The rotor of a hybrid stepper motor has four toothed steel cores on a non-magnetic shaft. Two axial magnets, each between a pair of cores, make one core of the pair north and the other south. The two inner cores touch, and both are south. Design the magnet.

- Two per motor, 40,000 a year.
- Cores: 9.5 mm long, 18 mm bore, 50 teeth 1.3 mm wide, 49.8 mm across the tips and 47.4 mm across the roots.
- Four cores and two magnets must fit within the stator poles' length of 42.5 mm.
- Shaft: 18.02 mm. The cores are pressed on it and carry the torque.
- Cores and magnets are bonded on a mandrel with two 3 mm index pins, opposite each other at radius 15.5 mm, which pass through the whole pack.
- The teeth are ground after bonding.
- Nearby windings may reach 130 °C.

Each magnet feeds one core on either side, so its face is compared with that core's teeth. A 44 mm ring with an 18.8 mm bore has about 1,220 mm² after its pin holes. The tooth tips have 50 x 1.3 x 9.5 = 618 mm², half as much.

Sintered NdFeB gives a strong field from a thin ring, and an SH grade suits the heat of the windings. The thickness is 2 mm. Four cores and two magnets then make 42 mm, which leaves 0.25 mm at each end of the poles.

The material is brittle, so nothing may press on it sideways. When the ring is centred, the bore clears the shaft by 0.39 mm all round, and the two 3.6 mm holes clear the index pins by 0.3 mm. Nothing centres the ring while it is bonded, but the pins stop it after 0.3 mm, so at least 0.09 mm stays free at the shaft. With an 18.2 mm bore, the ring could be bonded lying against the mandrel, which is no thicker than the cores' 18 mm bore, and the shaft would then press on it by 0.01 mm. The rim lies 2.9 mm below the tooth tips, out of the grinding wheel's reach.

The faces are ground flat for bonding, and the ring is nickel-plated against rust. It is magnetised only after the teeth are ground, since a live rotor would hold the grinding dust. The two rings are magnetised in opposite directions, south faces inward, which takes two opposed coils. A single coil round the rotor would magnetise both the same way, and one pair's torque would cancel the other's.

The model, in FreeCAD:

```python
"""Magnet."""

import FreeCAD as App
import Part
from FreeCAD import Vector

INDEX_AT, INDEX_D = 15.5, 3
MAGNET_D, MAGNET_BORE, MAGNET_T = 44, 18.8, 2  # the bore clears the shaft even when the ring lies against the pins
INDEX_PINS = [Vector(INDEX_AT, 0, 0), Vector(-INDEX_AT, 0, 0)]


def ring(outer, inner, height):
    tube = Part.makeCylinder(outer / 2, height)
    return tube.cut(Part.makeCylinder(inner / 2, height))


stock = 0

magnet = ring(MAGNET_D, MAGNET_BORE - 2 * stock, MAGNET_T + 2 * stock)
magnet.translate(Vector(0, 0, -stock))
for pin in INDEX_PINS:
    hole = Part.makeCylinder(
        INDEX_D / 2 + 0.3, MAGNET_T + 2 * stock + 2, pin - Vector(0, 0, stock + 1)
    )
    magnet = magnet.cut(hole)

result = magnet
Part.show(result)
```
